- Front half of a toy fireman robot's skin: hood with visor, and chest.
- Datum: waist plane, middle plane, and the upright seam plane through both sides.
- Rear half: meets it on the seam. There the chest is 65 mm wide and 75 high, the hood 42 wide, its top 120.3 up.
- Cover pieces lie over the seam, 0.48 mm thick in all, with slots 3.3 × 1.06 mm that both halves share: on the hood 85.5 and 104.5 up, on the chest 10 up.
- Arms: 5 mm tabs, sloped 45 degrees, enter each side 7 mm ahead of the seam, 33.5 and 59.1 up.
- Hands: 5 mm tabs enter the front, 23.5 mm ahead, at ±17 mm, 26 and 46 up.
- Legs: 3 mm tabs enter the floor at ±21.6 mm, 10 ahead, and are folded from below, inside the hips.
- Lifted by the head, it carries about 1 N below the waist.
- Indoors; one colour; 50,000 a year.

Hood and chest are one pressing, so no joint crosses the front. DC01 sheet of 0.24 mm is drawn 23.5 mm deep from the seam, then trimmed, pierced and painted. Wide radii help the draw: 11.5 mm at the chest's corners and 11 at the shoulders. The visor is sunk 0.7 mm, with sloping sides that release the punch.

Six tabs, 3 mm wide, stand on the seam edge. They pass out through the covers' slots and fold back over them, so the same folds hold covers and halves.

Slots for the neighbours' tabs are 0.3 mm longer than the tabs. The floor has half of a 37 × 34 mm window, through which a tool reaches the leg tabs. About 3 mm of floor remains between window and slots, enough to lie under a 2.2 mm folded lap.

The part in FreeCAD (millimetres):

```python
"""Front shell."""

import math
import FreeCAD as App
import Part
from FreeCAD import Vector

TIN = 0.24
TAB_W, TAB_LAP, TAB_TIP_R = 3, 2.2, 1
SLOT_PLAY = 0.15
TORSO_W, TORSO_D, TORSO_H = 65, 47, 75
TORSO_CORNER, SHOULDER_R, BELLY_R = 11.5, 11, 5
HEAD_W, HEAD_D, HEAD_CORNER = 42, 36, 6.5
CROWN, CROWN_R, BROW_R, NECK_R = 120.3, 45, 5.5, 1.5
VISOR_W, VISOR_H, VISOR_Z, VISOR_TOP_R, VISOR_CHIN_R = 30.5, 24.5, 89, 9, 2
VISOR_SLOPE, VISOR_DEPTH = 1.5, 0.7
EAR_Z, EAR_TAB, CLIP_Z = 95, 9.5, 10
SEAM_TABS = [(HEAD_W / 2, EAR_Z + EAR_TAB), (HEAD_W / 2, EAR_Z - EAR_TAB), (TORSO_W / 2, CLIP_Z)]
WAIST_WINDOW = (37, 34, 4)  # width, depth and corner of the opening in the body's floor, through which the hip tabs are folded
SHOULDER_Y, SHOULDER_Z, ARM_R, ARM_SLOPE = 3.9, 57.2, 9.3, 45
ARM_TAB_Y = -7
ARM_TAB_W = 5
FOREARM_Z, FOREARM_H = 36, 20
HANDS_TAB_X = 17
HANDS_TAB_W = 5
HIP_W = 43.6
HIP_TAB_Y = -10


def rounded_rectangle(width, height, low_r, top_r):
    """A wire on XY, centred on the origin, with its own radius for the low and the top corners."""
    arcs = []
    for sx, sy, r, start in ((1, -1, low_r, 270), (1, 1, top_r, 0), (-1, 1, top_r, 90), (-1, -1, low_r, 180)):
        centre = Vector(sx * (width / 2 - r), sy * (height / 2 - r), 0)
        arcs.append(Part.makeCircle(r, centre, Vector(0, 0, 1), start, start + 90))
    edges = []
    for arc, following in zip(arcs, arcs[1:] + arcs[:1]):
        edges += [arc, Part.makeLine(arc.Vertexes[-1].Point, following.Vertexes[0].Point)]
    return Part.Wire(edges)


def rounded_block(width, depth, corner, z, height):
    """An upright block with rounded corners, standing at z."""
    block = Part.Face(rounded_rectangle(width, depth, corner, corner)).extrude(Vector(0, 0, height))
    return block.translated(Vector(0, 0, z))


def tongue(width, length, t):
    """The rounded end of a tab: from the YZ plane along +X, lying on XY."""
    end = Part.makeBox(length, width, t, Vector(0, -width / 2, 0))
    tip = [e for e in end.Edges
           if e.CenterOfMass.x > length - 0.01 and abs(e.CenterOfMass.y) > width / 2 - 0.01]
    return end.makeFillet(TAB_TIP_R, tip)


def knee(width, t, bend, angle=90):
    """A bend that leaves XY along +Z, with its inner face on YZ, and turns toward +X."""
    section = Part.makePlane(t, width, Vector(-t, -width / 2, 0))
    return section.revolve(Vector(bend, 0, 0), Vector(0, 1, 0), angle)


def slot_for(root, width=TAB_W, t=TIN, bend=TIN):
    """The cutter, across the plane of a tab's root, that lets the tab and its fold through."""
    length = t + bend + 0.1
    play_w = width + 2 * SLOT_PLAY
    opening = Part.makeBox(length, play_w, 2, Vector(bend - length, -play_w / 2, -1))
    return opening.transformed(root.toMatrix())


def hem():
    """A seam tab: it leaves the shell's rim along +Z, turns out through a cover's slot and is folded back over the cover."""
    end = tongue(TAB_W, TAB_LAP, TIN)
    end.Placement = App.Placement(Vector(2 * TIN, 0, 0), App.Rotation(Vector(0, 1, 0), 90))
    return knee(TAB_W, TIN, TIN, 180).fuse(end).removeSplitter()


def root(origin, way, fold):
    """Where a tab starts: it leaves along way and is folded toward fold."""
    return App.Placement(origin, App.Rotation(fold, way.cross(fold), way, "ZXY"))


def seam_tab_roots():
    return [root(Vector(s * x, -2 * TIN, z), Vector(0, 1, 0), Vector(s, 0, 0)) for x, z in SEAM_TABS for s in (1, -1)]


def arm_tab_roots(side):
    along = Vector(0, math.cos(math.radians(ARM_SLOPE)), math.sin(math.radians(ARM_SLOPE)))
    across = Vector(0, -along.z, along.y)
    roots = []
    for edge in (1, -1):
        wall = Vector(side * TORSO_W / 2, SHOULDER_Y, SHOULDER_Z) + across * (edge * (ARM_R - TIN))
        roots.append(root(wall + along * ((ARM_TAB_Y - wall.y) / along.y), Vector(-side, 0, 0), across * -edge))
    return roots


def hands_tab_roots():
    return [root(Vector(side * HANDS_TAB_X, -TORSO_D / 2, FOREARM_Z + up * FOREARM_H / 2), Vector(0, 1, 0), Vector(0, 0, -up))
            for side in (1, -1) for up in (1, -1)]


def hip_tab_roots(y, z):
    return [root(Vector(side * (HIP_W / 2 - TIN), y, z), Vector(0, 0, 1), Vector(-side, 0, 0)) for side in (1, -1)]


def body_form(inset):
    """Hood and torso as one solid, inset from the outer skin."""
    hood = rounded_block(HEAD_W - 2 * inset, HEAD_D - 2 * inset, HEAD_CORNER - inset, TORSO_H - SHOULDER_R, CROWN)
    # The dome's seam points down and its poles lie front and rear, clear of the crown
    dome = Part.makeSphere(CROWN_R - inset)
    dome.Placement = App.Placement(
        Vector(0, 0, CROWN - CROWN_R),
        App.Rotation(Vector(1, 0, 0), 90) * App.Rotation(Vector(0, 0, 1), -90))
    hood = hood.common(dome).Solids[0]
    crown = [f for f in hood.Faces if isinstance(f.Surface, Part.Sphere)][0]
    hood = hood.makeFillet(BROW_R - inset, crown.Edges)

    torso = rounded_block(TORSO_W - 2 * inset, TORSO_D - 2 * inset, TORSO_CORNER - inset, inset, TORSO_H - 2 * inset)
    top = max(torso.Faces, key=lambda f: f.CenterOfMass.z)
    torso = torso.makeFillet(SHOULDER_R - inset, top.Edges)
    floor = min(torso.Faces, key=lambda f: f.CenterOfMass.z)
    torso = torso.makeFillet(BELLY_R - inset, floor.Edges)

    form = torso.fuse(hood)
    # The neck: the edges on the hood's walls that lie no higher than the shoulders
    neck = []
    for e in form.Edges:
        if e.BoundBox.ZMax < TORSO_H + 1:
            middle = Part.Vertex(e.valueAt((e.FirstParameter + e.LastParameter) / 2))
            if hood.distToShape(middle)[0] < 0.001:
                neck.append(e)
    return form.makeFillet(NECK_R + inset, neck)


def visor_dent(inset):
    panes = []
    for depth in (-VISOR_DEPTH, VISOR_DEPTH):
        less = VISOR_SLOPE * depth / VISOR_DEPTH
        pane = rounded_rectangle(VISOR_W - 2 * less, VISOR_H - 2 * less, VISOR_CHIN_R - less, VISOR_TOP_R - less)
        pane.Placement = App.Placement(
            Vector(0, -(HEAD_D / 2 - inset - depth), VISOR_Z), App.Rotation(Vector(1, 0, 0), 90))
        panes.append(pane)
    return Part.makeLoft(panes, True, True)


def half_form(inset):
    """The front half of the body, solid."""
    front = Part.makeBox(2 * TORSO_W, TORSO_D, 2 * CROWN, Vector(-TORSO_W, -TORSO_D, -10))
    return body_form(inset).common(front).cut(visor_dent(inset))


def shell_slots():
    """The cutters for the openings that are pierced in the shell."""
    width, depth, corner = WAIST_WINDOW
    slots = [rounded_block(width, depth, corner, -1, 2)]
    slots += [slot_for(r) for r in hip_tab_roots(HIP_TAB_Y, 0)]
    slots += [slot_for(r, ARM_TAB_W) for r in arm_tab_roots(1) + arm_tab_roots(-1)]
    slots += [slot_for(r, HANDS_TAB_W) for r in hands_tab_roots()]
    return slots


def drawn_shell():
    shell = half_form(0).cut(half_form(TIN))
    notch = Part.makeBox(1, TAB_W, 1, Vector(-0.5, -TAB_W / 2, 0))
    tab = hem()
    roots = seam_tab_roots()
    shell = shell.cut([notch.transformed(r.toMatrix()) for r in roots])
    return shell.fuse([tab.transformed(r.toMatrix()) for r in roots])


shell = drawn_shell().cut(shell_slots())

result = shell
Part.show(result)
```
